Each journal of a steering joint's cross needs a seal to keep grease in its needle cup and salt water out. Zero is the shoulder on the cross.

- The journal is 9.99 mm across; the shoulder round it is 12 mm. A fillet of 0.5 mm radius joins the two.
- The cup's flat mouth faces the shoulder at 2.0 mm. Its opening is 10.2 mm, and its flat rim reaches about 13.4 mm.
- The cup rocks up to 35 degrees either way round the journal, and drag should stay low.
- The seal must stay with the cross.
- Temperatures run from -40 to 80 C.

Four go into each joint, 80,000 a year.

The gap is only 2 mm, so the seal is a plain ring squeezed endwise, with no metal case. Nitrile rubber stands the grease. Common grades stiffen at about -30 C, so it must be a low-acrylonitrile grade that still springs back at -40 C.

A 1.2 mm foot fills the shoulder from the journal to 12 mm diameter. Its bore is 9.79 mm, so it grips the journal and stays with the cross while the cup rocks.

Above the foot only a narrow lip rises, 0.8 mm wide at its top, which limits the rubbing area on the cup's mouth. Free height is 2.5 mm, so fitting squeezes it by 0.5 mm, a fifth.

The mould parts at the top of the foot, which keeps flash off the sealing edge.

The part in CadQuery (millimetres):

```python
"""Seal. z = 0 on the cross's shoulder; the lip is drawn as far into the cup as it is squeezed."""

import cadquery as cq

CUP_L = 8
CUP_END = 19.5
CUP_BORE = 10
JOURNAL_D = CUP_BORE - 0.01
SHOULDER_D = 12
SHOULDER_END = 9.5
SEAL_FOOT, SEAL_SQUEEZE = 1.2, 0.5  # a fifth of its height

bore, rim, top = JOURNAL_D / 2 - 0.1, SHOULDER_D / 2, CUP_END - CUP_L - SHOULDER_END + SEAL_SQUEEZE

result = (
    cq.Workplane("XZ")
    .moveTo(bore + 0.5, 0)
    .lineTo(rim - 0.3, 0)
    .tangentArcPoint((rim, 0.3), relative=False)
    .lineTo(rim, top)
    .lineTo(rim - 0.8, top)
    .lineTo(rim - 1, SEAL_FOOT)
    .lineTo(bore, SEAL_FOOT)
    .lineTo(bore, 0.5)
    .tangentArcPoint((bore + 0.5, 0), relative=False)
    .close()
    .revolve(360, (0, 0, 0), (0, 1, 0))
)
```
